Design the bonnet that closes a 4 inch bellows valve for pure nitrogen and carries its actuator. Heights count from the body's flange face, outward along the stem.

- Body: 150 mm bore, metal C-ring 160 x 152 mm let into the face, six M12 threads on a 176 mm circle, 21 mm deep.
- Bellows: 52 mm outside, ending at 75 mm.
- Gland, in 316L, welded to the bellows beforehand: a 55 mm collar from 75 to 83 mm, then 45.9 mm diameter up to 125 mm. It enters from below, must stop at its collar, and is seal-welded to the bonnet at the top.
- Actuator: an aluminium yoke with a 65.2 mm hole and a 16 mm sole, seated at 90 mm and turned to any angle. A slotted nut M65 x 2, 12 mm thick, holds it.
- Loads: 14 bar inside, and 25 kN along the stem in either direction.
- Quantity: 140 a year.

Everything here is round about the stem, so the bonnet is turned, and only its six screw holes are drilled. I use 316L because it touches the pure gas and is welded to a 316L gland.

The spigot is 149.8 mm in the 150 mm bore and centres the stem on the seat. A 56 mm bore through spigot and neck leaves 2 mm round the bellows and lets the gland's collar pass. It steps to 46 mm at 83 mm, where the collar stops.

The neck is 76 mm outside. Where it drops to the M65 nose, a ring 5.4 mm wide carries the yoke: 25 kN / 1,200 mm² = 21 MPa on the aluminium. The nose is 30 mm long, for 16 mm of sole and 12 mm of nut. Its weakest section is the thread relief, 62 mm outside and 46 mm inside: 25 kN / 1,357 mm² = 18 MPa, besides the nut's clamping.

Gas on the C-ring adds 28 kN, so each M12 screw carries up to 53 / 6 = 8.8 kN through the 22 mm flange, besides its share of the force that squeezes the C-ring. The screws must be tightened to more than the two together.

The model, in CadQuery:

```python
"""Main bonnet. z counts outward along the stem from the valve's seat; the body's flange face is at z = 175."""

import cadquery as cq

GLAND_COLLAR = 8
chamber, face = 150, 175
flange, flange_t, bolt_circle, bolts, bolt = 200, 22, 176, 6, 12
spigot, neck, neck_bore, neck_top = 10, 76, 56, 265
nose, nose_pitch, nose_l = 65, 2, 30
gland, bellows_top = 46, 250


def turn(*points):
    """Revolves a profile of (diameter, z) about z."""
    return cq.Workplane("XZ").polyline([(d / 2, z) for d, z in points]).close().revolve(360, (0, 0), (0, 1))


under, over, top, shoulder = face - spigot, face + flange_t, neck_top + nose_l, bellows_top + GLAND_COLLAR
root = nose - 1.5 * nose_pitch
bonnet = turn((neck_bore, under), (chamber - 2, under), (chamber - 0.2, under + 2), (chamber - 0.2, face), (flange, face), (flange, over),
              (neck + 10, over), (neck, over + 5), (neck, neck_top), (root, neck_top), (root, neck_top + 4), (nose, neck_top + 4),
              (nose, top - 1.5), (nose - 3, top), (gland, top), (gland, shoulder), (neck_bore, shoulder))
bolt_holes = (
    cq.Workplane("XY", origin=(0, 0, face))
    .polarArray(bolt_circle / 2, 180 / bolts, 360, bolts)
    .circle((bolt + 1) / 2)
    .extrude(flange_t)
)

result = bonnet.cut(bolt_holes)
```
